One of two lugs under a rock breaker's boom that take the lift cylinder's rod end. This is the plain one; its partner holds the pin against turning.
- Datum: the pin's axis. The boom's underside there is a flat pad 102 mm above it, running from 125 mm behind the pin to 425 mm ahead. The lug stands on it.
- Pin of 80 mm; cylinder eye 122 mm wide with a radius of 70 mm. The lugs' inner faces stand 124 mm apart.
- The cylinder pushes with up to 258 kN on the pair, forward along the boom and 6 to 10° up toward it.
- Constant shaking, rain and stone dust.
- 40 needed yearly.

The cylinder pushes almost along the boom, so the weld works mostly in shear and the lug needs a long foot more than a tall one. I cut it from 25 mm S355 with a foot of 495 mm, 400 of it ahead of the pin, the way the force goes.

Half of 258 kN is 129. On two 10 mm fillets, with 7 mm throats, that is about 19 N/mm² in shear. The 102 mm lever adds about 23 in bending.

Round the 80 mm bore the plate keeps a radius of 82, so 42 mm of steel is left all round. Between its 1 mm bevels the bore bears on 23 mm, at 70 N/mm². From there the edge tapers to a heel 15 mm high, so the lug ends softly on the pad. The bore is machined in line with its partner's after welding, or the pin wouldn't pass.

CAD program (build123d, mm):

```python
"""Lift lug. The origin is the pin at the boom's foot, x runs forward along the boom and y up; the lug's own pin is at LIFT_TOP."""

import math
from build123d import *

LIFT_TOP = (1710, -232)
LEAD_IN = 1
LUG_T = 25  # the plate's thickness
BOOM_BOX = 220
LIFT_PIN = 80
FLAG_REACH = 72
FLAG_SPAN = 58
FLAG_WAY = dict(foot=-80, lift_base=-20, lift_top=35, stick_base=195, elbow=180, tail=-35, tilt_base=188, ear=228, nose=-10)
LIFT_PAD = (550, BOOM_BOX - 10, 20)
LOW = (Align.CENTER, Align.CENTER, Align.MIN)
HIGH = (Align.CENTER, Align.CENTER, Align.MAX)


def outline(*corners):
    """A plate's outline, anticlockwise: (x, y) is a corner, (x, y, r) an arc about that point, hollow if r is negative."""
    circles = [(Vector(c[0], c[1]), c[2] if len(c) > 2 else 0) for c in corners]
    sides = []
    for (a, ra), (b, rb) in zip(circles, circles[1:] + circles[:1]):
        way = math.atan2(b.Y - a.Y, b.X - a.X) + math.asin((ra - rb) / (b - a).length)
        out = Vector(math.sin(way), -math.cos(way))
        sides.append((a + out * ra, b + out * rb))
    with BuildSketch() as shape:
        with BuildLine():
            for (start, end), (following, _) in zip(sides, sides[1:] + sides[:1]):
                Line(start, end)
                if (following - end).length > 0.001:
                    TangentArc(end, following, tangent=end - start)
        make_face()
    return shape.sketch


def pair(span, at=(0, 0)):
    return [(at[0], at[1] + side * span / 2) for side in (-1, 1)]


def flag_holes(at, pin):
    """The two screws of that pin's flag."""
    place = Pos(*at) * Rot(0, 0, FLAG_WAY[pin])
    return [tuple((place * Pos(*p)).position)[:2] for p in pair(FLAG_SPAN, (FLAG_REACH, 0))]


def holes(points, d):
    if points:
        with Locations(*points):
            Hole(d / 2)


def pin_bore(at, d, t, bevel=LEAD_IN):
    """A bore through a plate, bevelled on both faces; a pin's is H7."""
    with Locations(at):
        Hole(d / 2)
    with Locations((*at, 0)):
        Cone(d / 2 + bevel, d / 2, bevel, align=LOW, mode=Mode.SUBTRACT)
    with Locations((*at, t)):
        Cone(d / 2, d / 2 + bevel, bevel, align=HIGH, mode=Mode.SUBTRACT)


flag = False

root = -BOOM_BOX / 2 - LIFT_PAD[2]
with BuildPart() as lug:
    extrude(outline((1615, root), (*LIFT_TOP, 82), (2110, root - 15), (2110, root)), LUG_T, dir=(0, 0, 1))
    pin_bore(LIFT_TOP, LIFT_PIN, LUG_T)
    holes(flag_holes(LIFT_TOP, "lift_top") * flag, 12)

result = lug.part
```
